This cover closes the electronics end of a robot's wrist joint. Measure from the joint axis (z) and the axis of the housing's branch (+x, z = 0).

The housing ends at a plane that crosses z = 42 on the axis and rises 22.5° toward +x. It is nearly round there, about 40 mm in radius. A foam seal fills a 2 mm gap above that plane. Four pillars with M3 threads end at z = 73.6, on a 30 mm radius at 45, 135, 225 and 315°. Cables need room up to z = 76.

Sensor foils wrap the sides at a 41 mm radius, and another lies on a flat end face at z = 84. Its lead enters at x = −27, y = 0 and needs a 6 mm opening. A rubber sleeve covers everything, so nothing may stand out. The cap must come off with a hex key. Volume: 1,200 a year.

A thin shell with bosses, hidden under a sleeve, suits injection moulded ABS. Being plastic, it also puts no metal behind the sensor foils. The walls are 2 mm and the roof 2.1 mm.

The sides narrow from about 41 mm in radius at the seam to 37 mm near the roof. That keeps them inside the foils and lets the cap leave its mould. The rim is cut along the tilted plane, 2 mm above the housing, so the wall is about 57 mm deep opposite the branch and 24 mm above it.

Four bosses hang from the roof and rest on the pillars at z = 73.6. Each has a 2 mm floor for an M3 button-head screw at the bottom of a 6 mm well. The heads lie well below the end face, which stays flat for its foil. The inner roof edge has a 1 mm fillet, and a 6 mm hole passes the lead.

The part in CadQuery (millimetres):

```python
"""Small cap."""

import math
import cadquery as cq

CLEARANCE = 3.4
SEAM_SLANT = 22.5
GASKET_GAP = 2
BOARD_Z, BOARD_THICK = 45, 1.6
BOARD_TOP = BOARD_Z + BOARD_THICK
PILLAR_ANGLES = (45, 135, 225, 315)
# z, half the width over the flats, fullness (2 is a circle)
ROWS = ((-57.5, 43, 2), (-51, 43, 2), (-44, 43, 2), (-37, 43, 2), (-30, 42.6, 2), (-24, 41.7, 2), (-18, 41.1, 2), (-10, 41, 2), (0, 41, 2), (10, 41, 2),
        (20, 41, 2), (33, 40.5, 2.03), (48, 39.7, 2.08), (58, 39, 2.14), (68, 38.3, 2.2), (75, 37.8, 2.25), (82, 37.2, 2.3))
SEAM, TOP, CAP_WALL, CEILING, PILLAR_HIGH = 42, 84, 2, 81.9, 27
PILLAR = 30
CAP_LEAD_R = 27
LEAD_HOLE = 6


def sin(angle):
    return math.sin(math.radians(angle))


def cos(angle):
    return math.cos(math.radians(angle))


def polar(r, angle, z=0):
    return cq.Vector(r * cos(angle), r * sin(angle), z)


def turned(profile):
    """The solid of revolution about z of a closed run of (radius, z)."""
    return cq.Workplane("XZ").polyline(profile).close().revolve(360, (0, 0, 0), (0, 1, 0))


def rounded_square(z, half, fullness):
    points = [polar(half / (abs(cos(a)) ** fullness + abs(sin(a)) ** fullness) ** (1 / fullness), a, z) for a in range(180, 540, 10)]
    edge = cq.Edge.makeSpline(points, periodic=True, parameters=list(range(len(points) + 1)))
    return cq.Wire.assembleEdges([edge])


def barrel(rows, ruled=False):
    return cq.Workplane(obj=cq.Solid.makeLoft([rounded_square(*row) for row in rows], ruled))


def slimmer(rows, by):
    return tuple((z, half - by, fullness) for z, half, fullness in rows)


def cap_inside():
    below_ceiling = cq.Workplane("XY", origin=(0, 0, CEILING)).rect(200, 200).extrude(-200)
    return (
        barrel(slimmer(ROWS, CAP_WALL))
        .intersect(below_ceiling)
        .faces(">Z").edges().fillet(CAP_WALL / 2)
    )


def make_small_cap():
    z, half, fullness = ROWS[-1]
    low = BOARD_TOP + PILLAR_HIGH
    seam_plane = cq.Plane(origin=(0, 0, SEAM), xDir=(cos(SEAM_SLANT), 0, sin(SEAM_SLANT)), normal=(-sin(SEAM_SLANT), 0, cos(SEAM_SLANT)))
    above_seam = cq.Workplane(seam_plane).workplane(offset=GASKET_GAP).rect(250, 250).extrude(150)

    cap = (
        barrel(ROWS)
        .union(barrel((ROWS[-1], (TOP, half - 1.4, fullness)), True))
        .cut(cap_inside())
        .intersect(above_seam)
    )

    # pillars, each with a screw hole and a well down to the screw's seat
    pillar = turned([(0, low), (4.6, low), (4.75, CEILING), (0, CEILING)])
    screw_well = turned([
        (0, low), (CLEARANCE / 2, low), (CLEARANCE / 2, low + 2),
        (3, low + 2), (3.15, TOP), (0, TOP),
    ])
    places = [polar(PILLAR, a) for a in PILLAR_ANGLES]
    for place in places:
        cap = cap.union(pillar.translate(place))
    for place in places:
        cap = cap.cut(screw_well.translate(place))

    lead_hole = cq.Workplane("XY", origin=(-CAP_LEAD_R, 0, CEILING)).circle(LEAD_HOLE / 2).extrude(TOP - CEILING)
    return cap.cut(lead_hole)


result = make_small_cap()
```
